Above the wheel motors of a floor robot, one shelf carries the motor electronics, spreads their heat and keeps wheel dust out of the bay above; 300 a year. From the middle of the bay, walls stand at x = ±215 and y = ±135 mm, and four M5 threads to rest on lie at x = ±206, y = ±105. On top go two servo drives centred at x = ±105, y = 50 (M4, 136 x 50 mm pattern), two braking resistors at y = -62 and -108 (M4, 150 mm apart) and a motion sensor at y = -14 (M4, 52 mm apart), about 2 kg in all, while two 32 mm cable sockets face down at x = ±160, y = -105; a full stop puts 1.8 kJ into the resistors.

The shelf has to be a heat spreader, a dust floor and a mounting plate in one, so it is a single flat sheet of aluminium 5052-H32, laser-cut.

It measures 428 x 266 mm, which leaves 1 mm to the side walls and about 2 mm at the ends: enough to lower it in, with little gap for dust. There are no vents or lightening holes, and screws or sockets fill every opening.

At 4.76 mm it weighs about 1.45 kg and stores 1.3 kJ per degree, so one full stop warms it by only 1.4 °C. That thickness also gives the M4 screws almost 5 mm of thread, and the equipment on top needs no nuts.

The sockets sit in 32.3 mm holes, so a motor is unplugged from below while the shelf stays in place. Four 5.5 mm holes take its own screws.

The part in CadQuery (millimetres):

```python
"""Drive plate."""

import cadquery as cq

MEDIUM = 4.76
CLEAR = {3: 3.4, 4: 4.5, 5: 5.5, 6: 6.6, 8: 9, 10: 11, 16: 17}  # ISO 273 clearance holes
WEB_X = 215
LUG_L = 18
LUG_X = WEB_X - LUG_L / 2
SHELF_X = WEB_X - 1
DRIVE_PLATE_Y = 133
DRIVE_LUGS = (-105, 105)
SERVOS = [(105, 50), (-105, 50)]
SERVO_SCREWS = (136, 50)
IMU_AT, IMU_SCREWS, RESISTORS, RESISTOR_SCREWS = (0, -14), 52, [(0, -62), (0, -108)], 150
MOTOR_SOCKET_X = 160
MOTOR_SOCKET_Y = -105
MOTOR_SOCKET_D = 32
SIDES = (1, -1)  # signs of mirrored places, in x and in y


def grid(centre, pitch):
    return [(centre[0] + i * pitch[0] / 2, centre[1] + j * pitch[1] / 2) for i in SIDES for j in SIDES]


def pair(centre, dx=0, dy=0):
    return [(centre[0] + s * dx / 2, centre[1] + s * dy / 2) for s in SIDES]


MOTOR_SOCKETS = [(s * MOTOR_SOCKET_X, MOTOR_SOCKET_Y) for s in SIDES]
SERVO_HOLES = [p for at in SERVOS for p in grid(at, SERVO_SCREWS)]
DRIVE_PLATE_HOLES = SERVO_HOLES + pair(IMU_AT, dx=IMU_SCREWS) + [p for at in RESISTORS for p in pair(at, dx=RESISTOR_SCREWS)]

plate = (
    cq.Workplane("XY")
    .box(2 * SHELF_X, 2 * DRIVE_PLATE_Y, MEDIUM, centered=(True, True, False))
    .edges("|Z")
    .fillet(6)
    .faces(">Z")
    .workplane(origin=(0, 0, 0))
    .pushPoints(MOTOR_SOCKETS)
    .hole(MOTOR_SOCKET_D + 0.3)
    .pushPoints([(s * LUG_X, y) for s in SIDES for y in DRIVE_LUGS])
    .hole(CLEAR[5])
    .pushPoints(DRIVE_PLATE_HOLES)
    .hole(4)  # M4
)

result = plate
```
